- Four of these posts carry a robot's load deck above its lift plate.
- They stand between two steel plates 139 mm apart, 5 mm thick below and 4 mm above. Each plate has a 6.6 mm hole on the post's axis.
- Load on each: 200 N of weight, up to 200 N more or less when somebody pushes the load, and 65 N sideways in a hard stop. The posts alone keep the deck from swaying.
- Room: a cover's wall stands 11.5 mm from the axis of the front two.
- Indoors, hidden by covers.
- 8,000 a year.

Strength is no issue here; stiffness at the ends is. In a hard stop 65 N acts over 139 mm, at worst 9 N m at one end, and the joint must not gape. An M6 screw tightened to 6 kN keeps a solid round face shut up to 6,000 N x d/8. At 20 mm diameter that is 15 N m. At 12 mm it would be just 9 N m, with nothing in hand. 20 mm also stays 1.5 mm clear of the cover's wall.

The stress at 9 N m is some 12 MPa, so aluminium will do. A post weighs 0.12 kg, where steel would weigh 0.34 kg, and it needs no coating indoors.

It is turned from bright bar: faced to 139 mm, chamfered 0.5 mm, and tapped M6 in both ends. The threads are 15 mm deep, two and a half diameters, as they are in aluminium.

The model, in build123d:

```python
"""Neck post."""

from build123d import *

PITCH = {2: 0.4, 3: 0.5, 4: 0.7, 5: 0.8, 6: 1, 8: 1.25}
COLUMN_THREAD = 15
LIFT_Z = 240
LIFT_T = 5
LIFT_TOP = LIFT_Z + LIFT_T
NECK_POST_D = 20
DECK_PLATE_Z = 384
DOWN = Rot(180, 0, 0)
ON = (Align.CENTER, Align.CENTER, Align.MIN)
CUT = Mode.SUBTRACT


def tapped(places, d, pitch, depth):
    """Blind threads, with the tap drill's hole running on beyond them."""
    with Locations(*places):
        Cylinder(d / 2, depth, align=ON, mode=CUT)
        Cylinder((d - pitch) / 2, depth + 3 * pitch, align=ON, mode=CUT)


d = NECK_POST_D
length = DECK_PLATE_Z - LIFT_TOP
screw = 6

with BuildPart() as bar:
    Cylinder(d / 2, length, align=ON)
    chamfer(bar.edges().filter_by(GeomType.CIRCLE), 0.5)
    tapped([Pos(), Pos(0, 0, length) * DOWN], screw, PITCH[screw], COLUMN_THREAD)

result = bar.part
```
